The 520 kg gear reducer of a rubber mixing mill stands on four raised seats on the mill's welded base, and this piece is one seat; 240 are needed a year. From the base's top as datum, the reducer's sole must stand 25 mm higher; its feet are 35 mm thick, with 22 mm holes for M20 bolts, and the seats rest on box tubes 120 mm wide with 12 mm corner radii and 8 mm walls, two of the seats lying across a joint between two tubes. The bolt rows are 480 mm apart across the output shaft, whose torque peaks at 17 kN m, so a seat can be pulled upward with about 18 kN.

The height is given, so what I choose is the footprint and how the bolt holds. The tube's flat top is 120 - 2 x 12 = 96 mm wide. A pad 80 mm square leaves 8 mm on each side for a weld, and is long enough to bridge the joint under two of the seats.

The bolt gets an M20 thread right through the middle. A 55 mm bolt passes the 35 mm foot and has 20 mm of thread in the pad, ending 5 mm above the tube. At 18 kN the thread sees about 18,000/(π x 20 x 20) = 14 MPa in shear. Tapping the 8 mm tube wall instead would give less than half that length of thread.

S235 welds well to the base. The pad is sawn from flat bar and needs no other shape.

CAD program (FreeCAD, mm):

```python
"""Reducer pad."""

import FreeCAD as App
import Part
from FreeCAD import Vector

PAD_W = 80
REDUCER_PAD_T = 25


def pad(t, thread):
    plate = Part.makeBox(PAD_W, PAD_W, t, Vector(-PAD_W / 2, -PAD_W / 2, 0))
    return plate.cut(Part.makeCylinder(thread / 2, t))


def make_reducer_pad():
    return pad(REDUCER_PAD_T, 20)


result = make_reducer_pad()
Part.show(result)
```
